Measured in mm from the hub's centre, this floor of an outdoor drone's hub, 100 a year, holds six arm blocks, 32 wide, that end 256 out at 30°, 90° and so on, each on four M4 screws and two 4 mm pins, 10 and 42 in from that end, the screws 20 apart, and each pulling with 2.2 kN. M4 fixings sit at (±132,±48), (±132,±138), (±142,±115), (±20,±165) and in 34×14 grids at (±161,±146); 2.9 mm tapping screws at (±202.4,±151.5), (±101,±156), (±24,±250), (±231.9,±100.4), (±199.5,0); M3 every 60° from +x on radius 89, in a 64×32 grid at (−68,−116), and in x-pairs 44 apart at (136,0) and (−70,116), 32 at (68,110), 50 at (−141,0). Antennas use M6 at (190,−32), (196,80), (60,194); 35×17 sockets pass at (±24,46), 16 and 30 mm grommets at (113,100) and (−122,100), and cooling air near the centre; a 96×26 pad at (0,18) leads a circuit board's heat into the plate.

The plate ties six arms together in its own plane, so a flat sheet does the job. I cut it by laser from 2 mm 6061 aluminium and anodise it.

The pins set the thickness. Two of them share 2.2 kN, and their chamfered ends leave at least 1.4 mm of the plate to bear on: 2,200/(2 × 4 × 1.4) = 196 MPa, about 70% of the yield stress. Their holes are drilled in a jig, because they locate the arms; the screw holes have ordinary clearance.

The outline follows the load: six points reach out under the arm blocks, and the plate is cut back between them to save mass. The inner corners have a 20 mm radius and the points 8 mm.

The two socket openings are 38 × 20 mm, 1.5 mm clear all round. Five slots of 44 × 8 mm let air up to the board. They lie in the middle of the plate, around y = −28 mm, away from the arm roots.

CAD program (FreeCAD, mm):

```python
"""Bottom plate."""

import math
import FreeCAD as App
import Part
from FreeCAD import Vector

ARM_Z = 687  # ground to arm axis
BEARINGS = [30, 90, 150, 210, 270, 330]  # of the arms, from +x
CLEAR = {2: 2.4, 3: 3.4, 4: 4.5, 6: 6.6, 8: 9}  # ISO 273 clearance holes
PLATE_T = 2
HUB_GAP = 30
HUB_TIP = 256  # centre to the end of a point
HUB_WAIST = (204, 64)  # corner of the straight flanks
HUB_VALLEY = (102, 160)
TIP_HALF = {"end": 30, "flank": 35, "valley": 37}  # half widths of the points
TIP_R, VALLEY_R = 8, 20
STANDOFFS = [(x, y) for x in (-132, 132) for y in (-138, -48, 48, 138)]
FEED_AT, BATTERY_LEADS_AT, SIGNAL_AT, PATCH_AT = (24, 46), (-24, 46), (113, 100), (-122, 100)  # cable ways from below
GROMMETS = {"feed": (50, 44, 55, 2), "large": (30, 24, 34, 2), "middle": (16, 12, 19, 2), "small": (12, 8, 15, 2)}  # hole, bore, flange, its thickness
HUB_LOW = ARM_Z - HUB_GAP / 2 - PLATE_T
DISTRIBUTION_HOLE_R = 89
DISTRIBUTION_HOLES = [(DISTRIBUTION_HOLE_R * math.cos(math.radians(a)), DISTRIBUTION_HOLE_R * math.sin(math.radians(a))) for a in range(0, 360, 60)]
MAIN_SOCKETS = [FEED_AT, BATTERY_LEADS_AT]  # they hang under the board
MAIN_SIZE = (35, 17)
CONTROLLER_AT = (-68, -116)
DAMPER_GRID = (64, 32)
UNITS = {  # place, size, spacing of the two screws
    "Telemetry radio": ((136, 0), (60, 36, 14), 44),
    "Command receiver": ((68, 110), (46, 26, 10), 32),
    "Media converter": ((-141, 0), (70, 50, 20), 50),
    "Battery charger": ((-70, 116), (60, 40, 14), 44),
}
ROOT_SCREWS = [(x, y) for x in (-42, -10) for y in (-10, 10)]
ROOT_PINS = [(x, 0) for x, _ in ROOT_SCREWS[::2]]
ROOT_PIN_D = 4
SKID_X = 264
SLEEVE_OD = 40
SKID_Z = SLEEVE_OD / 2
LEG_Y = 146
SPLAY = 9
LEG_GRID = (34, 14)
LEG_TOP_X = SKID_X - (HUB_LOW - SKID_Z) * math.tan(math.radians(SPLAY))
TRAY_POSTS = [(x, y) for x in (-142, 142) for y in (-115, 115)]
TRAY_STAYS = [(x, y) for x in (-20, 20) for y in (-165, 165)]
WHIP_AT = (190, -32)
ROD_ANTENNA_AT = (196, 80)
COMMAND_ANTENNA_AT = (60, 194)


def turned(point, angle):
    """A point of the plan, turned about the centre."""
    v = App.Rotation(Vector(0, 0, 1), angle).multVec(Vector(*point, 0))
    return v.x, v.y


def grid(size, centre=(0, 0)):
    return [(centre[0] + i * size[0] / 2, centre[1] + j * size[1] / 2) for i in (-1, 1) for j in (-1, 1)]


def pierce(shape, points, d):
    return shape.cut([Part.makeCylinder(d / 2, PLATE_T + 2, Vector(x, y, -1)) for x, y in points])


def on_point(bearing, x, y):
    return turned((HUB_TIP + x, y), bearing)


def mirrored(points):
    """Points of the first quadrant in all four."""
    return [(i * x, j * y) for x, y in points for i in (-1, 1) for j in (-1, 1)]


DIAGONAL_WALL_SCREWS = [on_point(30, -5, 30), (HUB_VALLEY[0] - 1, HUB_VALLEY[1] - 4), on_point(90, -6, -24)]
FLANK_WALL_SCREWS = [on_point(30, -5, -29), (HUB_WAIST[0] - 4.5, 0), on_point(330, -5, 29)]
WALL_SCREWS = mirrored(DIAGONAL_WALL_SCREWS) + [(i * x, y) for x, y in FLANK_WALL_SCREWS for i in (-1, 1)]
ALL_ROOT_SCREWS = [on_point(b, x, y) for b in BEARINGS for x, y in ROOT_SCREWS]
ALL_ROOT_PINS = [on_point(b, x, y) for b in BEARINGS for x, y in ROOT_PINS]
LEG_SCREWS = [p for centre in mirrored([(LEG_TOP_X, LEG_Y)]) for p in grid(LEG_GRID, centre)]
DAMPERS = grid(DAMPER_GRID, CONTROLLER_AT)
UNIT_SCREWS = [(x + i * gap / 2, y) for (x, y), _, gap in UNITS.values() for i in (-1, 1)]


def upright_edges(shape, height):
    return [e for e in shape.Edges if abs(e.CenterOfMass.z - height / 2) < 0.01]


def from_centre(edge):
    return math.hypot(edge.CenterOfMass.x, edge.CenterOfMass.y)


def hub_outline(height):
    tips = [on_point(30, 0, -TIP_HALF["flank"]), on_point(30, 0, TIP_HALF["valley"])]
    quarter = [HUB_WAIST, *tips, HUB_VALLEY, (TIP_HALF["end"], HUB_TIP)]
    half = quarter + [(-x, y) for x, y in quarter[::-1]]
    points = [Vector(x, y, 0) for x, y in half + [(-x, -y) for x, y in half]]
    outline = Part.Face(Part.makePolygon(points + points[:1])).extrude(Vector(0, 0, height))
    outline = outline.makeFillet(VALLEY_R, [e for e in upright_edges(outline, height) if from_centre(e) < HUB_TIP])
    return outline.makeFillet(TIP_R, [e for e in upright_edges(outline, height) if from_centre(e) > HUB_TIP])


def rounded_box(length, width, radius, centre):
    height = PLATE_T + 2
    box = Part.makeBox(length, width, height, Vector(-length / 2, -width / 2, 0))
    box = box.makeFillet(radius, upright_edges(box, height))
    return box.translated(Vector(*centre, -1))


def slot(length, width, centre):
    """A slot along y."""
    r = width / 2
    h = length / 2 - r
    wire = Part.Wire([
        Part.LineSegment(Vector(r, -h, 0), Vector(r, h, 0)).toShape(),
        Part.Arc(Vector(r, h, 0), Vector(0, h + r, 0), Vector(-r, h, 0)).toShape(),
        Part.LineSegment(Vector(-r, h, 0), Vector(-r, -h, 0)).toShape(),
        Part.Arc(Vector(-r, -h, 0), Vector(0, -h - r, 0), Vector(r, -h, 0)).toShape(),
    ])
    return Part.Face(wire).extrude(Vector(0, 0, PLATE_T + 2)).translated(Vector(*centre, -1))


plate = hub_outline(PLATE_T)
plate = pierce(plate, ALL_ROOT_SCREWS + STANDOFFS + LEG_SCREWS + TRAY_POSTS + TRAY_STAYS, CLEAR[4])
plate = pierce(plate, WALL_SCREWS + DISTRIBUTION_HOLES + DAMPERS + UNIT_SCREWS, CLEAR[3])
plate = pierce(plate, ALL_ROOT_PINS, ROOT_PIN_D)
plate = pierce(plate, [WHIP_AT, ROD_ANTENNA_AT, COMMAND_ANTENNA_AT], CLEAR[6])
plate = plate.cut([rounded_box(MAIN_SIZE[0] + 3, MAIN_SIZE[1] + 3, 3, p) for p in MAIN_SOCKETS])
plate = pierce(plate, [SIGNAL_AT], GROMMETS["middle"][0])
plate = pierce(plate, [PATCH_AT], GROMMETS["large"][0])
plate = plate.cut([slot(44, 8, (i * 18, -28)) for i in range(-2, 3)])  # cooling air for the board

result = plate
Part.show(result)
```
